In a servo cylinder the valve sits near the top, and oil for the lower end must run down outside the barrel. Design the line between the two fittings.

- The fittings are cutting ring types for 10 mm pipe. They face each other on one axis, 201 mm apart, and each takes the pipe 15 mm deep.
- Pressure is 160 bar, proved at 240 bar.
- Flow reaches 22.6 L/min, either way, when the piston runs at full speed.
- The upper fitting is put on last.
- Indoors. Eighteen a year.

Both fittings lie on one line, so a straight pipe does and nothing needs bending. It is sawn from seamless hydraulic tube of mild steel, soft enough for the cutting rings to bite, and zinc plated.

The length is 201 + 2 x 15 - 1 = 230 mm. The missing millimetre keeps the pipe from jamming between the floors of the fittings.

With a 1.5 mm wall the bore is 7 mm. At 240 bar the hoop stress is 24 x (100 + 49)/(100 - 49) = 70 MPa, well below the steel's 235 MPa. Full flow runs at 9.8 m/s, which would be too fast for a long line. Over 230 mm it costs only about half a bar.

CAD program (build123d, mm):

```python
"""Transfer pipe."""

from build123d import *

CAP_PORT = 92
VALVE_Z = 415
PLATE_LOW = -70
PIPE_D, PIPE_WALL, PIPE_GRIP, PIPE_FITTING_L = 10, 1.5, 15, 26
PIPE_LOW = CAP_PORT + PIPE_FITTING_L - PIPE_GRIP
PIPE_L = VALVE_Z + PLATE_LOW - PIPE_FITTING_L + PIPE_GRIP - PIPE_LOW - 1


def half_section(points):
    """The section of a turned piece, from (diameter, z) points."""
    with BuildSketch(Plane.XZ) as section:
        with BuildLine():
            Polyline([(d / 2, z) for d, z in points], close=True)
        make_face()
    return section.sketch


def turned(points):
    with BuildPart() as piece:
        revolve(half_section(points), Axis.Z)
    return piece.part


d0 = PIPE_D - 2 * PIPE_WALL
d1 = PIPE_D
z0 = 0
z1 = PIPE_L

result = turned([(d0, z0), (d1, z0), (d1, z1), (d0, z1)])
```
